Behind each chamfered corner of a transport robot's cover sits an acrylic lamp, 18 mm high, which needs a seat under it; with four lamps a robot, that is 800 seats a year. Taking the outer face of the chamfer as datum, the cover is 1.2 mm sheet steel with an opening that ends 0.5 mm below the lamp, and the lamp is held by two M3 screws from above, 28 mm apart and 26.5 mm inward. The load is only the lamp's weight and the jolts of a concrete floor, but the underside cannot be reached with a tool once the cover is on.

Since no spanner gets underneath, the threads must be fixed: two M3 clinch nuts pressed into the seat from below. I make it a simple angle in 2 mm DC01, laser cut with one fold.

The level leg runs from the cover's inner face to 32.5 mm, which leaves 6 mm of sheet beyond the screws' centres. The other leg hangs 22 mm down the inside of the cover, below the lamp opening, and is spot welded there, so no screw shows outside. Both legs are 44 mm wide, which puts 8 mm of sheet beside each nut's centre.

The bracket is symmetrical, so one piece serves all four corners.

CAD program (CadQuery, mm):

```python
"""Light bracket."""

import cadquery as cq

COVER_T = 1.2
LENS_SCREW = (14, 26.5)
SMALL_T = 2
SIDES = (1, -1)  # right, left
CLINCH = {3: (4.2, 6.3, 1.5), 4: (5.4, 7.9, 2), 5: (6.4, 8.7, 2), 6: (8.7, 11, 4)}  # shank, body, height

LENS_SCREWS = [(s * LENS_SCREW[0], LENS_SCREW[1]) for s in SIDES]

result = (
    cq.Workplane("YZ")
    .polyline([
        (LENS_SCREW[1] + 6, 0),
        (COVER_T, 0),
        (COVER_T, -22),
        (COVER_T + SMALL_T, -22),
        (COVER_T + SMALL_T, -SMALL_T),
        (LENS_SCREW[1] + 6, -SMALL_T),
    ])
    .close()
    .extrude(22, both=True)
    .edges("|X and <Y and >Z")
    .fillet(2 * SMALL_T)
    .edges(cq.selectors.NearestToPointSelector((0, COVER_T + SMALL_T, -SMALL_T)))
    .fillet(SMALL_T)
    .copyWorkplane(cq.Workplane("XY"))
    .pushPoints(LENS_SCREWS)
    .hole(CLINCH[3][0], SMALL_T)
)
```
